People on the floor must be able to read ON or OFF from either side of an overhead switch box. On each side a steel hub, 34 mm in diameter, turns 26° with the switch, and this part shows its position.

Take the hub's axis and outer end face as datum. Two 6 mm pegs stand out of the face, 12 mm either side of the axis, 7.5 mm proud; their distance scatters by a tenth or two. An M6 thread lies on the axis. The operating handle, a 3 mm plate, can be moved to this hub: it then goes over the same pegs and is held by that thread, so both must stay usable. A loose washer, 41 mm outside and 3 mm thick, runs on the hub just behind the face and must not come off.

3,000 a year, indoors.

A flat plate does the whole job: 2.5 mm S235, laser-cut and zinc plated. The body is a 40 mm square, so it overhangs the 34 mm hub by 3 mm on each side and keeps the washer on. One side draws out to a nose 58 mm from the axis, whose rounded tip moves about 26 mm in 26°, enough to read from below.

The plate is pressed onto the pegs and needs no screws. One hole is reamed to 5.97 mm for a tight fit. With a second round hole, scatter in the pegs' distance would jam it, so the other is a slot, 5.97 mm across and 6.4 mm along the line of the pegs. It still grips against turning.

At 2.5 mm thick it leaves 5 mm of peg for the handle, and a 6.6 mm centre hole lets the handle's screw through.

The part in build123d (millimetres):

```python
"""Pointer."""

from build123d import *

BRACKET = 2.5
TIGHT = 0.03
CLEAR6 = 6.6
PEG_AT, PEG_D, PEG_SLOT = 12, 6, 6.4
PEGS = [(0, -PEG_AT), (0, PEG_AT)]


def level(z):
    return Plane.XY.offset(z)


def outline(*corners):
    """A polygon in the sketch that is being drawn; a corner is (u, v) or (u, v, radius)."""
    with BuildSketch() as polygon:
        with BuildLine():
            Polyline([corner[:2] for corner in corners], close=True)
        make_face()
        for u, v, radius in (corner for corner in corners if len(corner) == 3):
            fillet(polygon.vertices().sort_by_distance((u, v, 0))[0], radius)
    add(polygon.sketch)


def plate(plane, thick, *corners, mode=Mode.ADD):
    with BuildSketch(plane) as face:
        outline(*corners)
    extrude(face.sketch, thick, dir=plane.z_dir, mode=mode)


def pads(plane, high, size, *points, taper=0, mode=Mode.ADD):
    """Extrudes a circle (diameter) or a rounded rectangle (wide, long, radius) at each point."""
    with BuildSketch(plane) as faces, Locations(*points):
        RectangleRounded(*size) if isinstance(size, tuple) else Circle(size / 2)
    extrude(faces.sketch, high, taper=taper, mode=mode)


def holes(plane, size, *points, reach=6):
    """Cuts through the sheet that lies within reach of the plane."""
    pads(plane.offset(-reach), 2 * reach, size, *points, mode=Mode.SUBTRACT)


def peg_seats(plane):
    """A hole for the first peg, and a slot that grips the second across and takes up the scatter of their distance."""
    holes(plane, PEG_D - TIGHT, PEGS[0])
    with BuildSketch(plane) as slot, Locations(PEGS[1]):
        SlotOverall(PEG_SLOT, PEG_D - TIGHT, rotation=90)
    extrude(slot.sketch, BRACKET, mode=Mode.SUBTRACT)


with BuildPart() as pointer:
    plate(level(0), BRACKET, (-59, 0, 1), (-20, -20, 1), (20, -20, 1), (20, 20, 1), (-20, 20, 1))
    peg_seats(level(0))
    holes(level(0), CLEAR6, (0, 0))

result = pointer.part
```
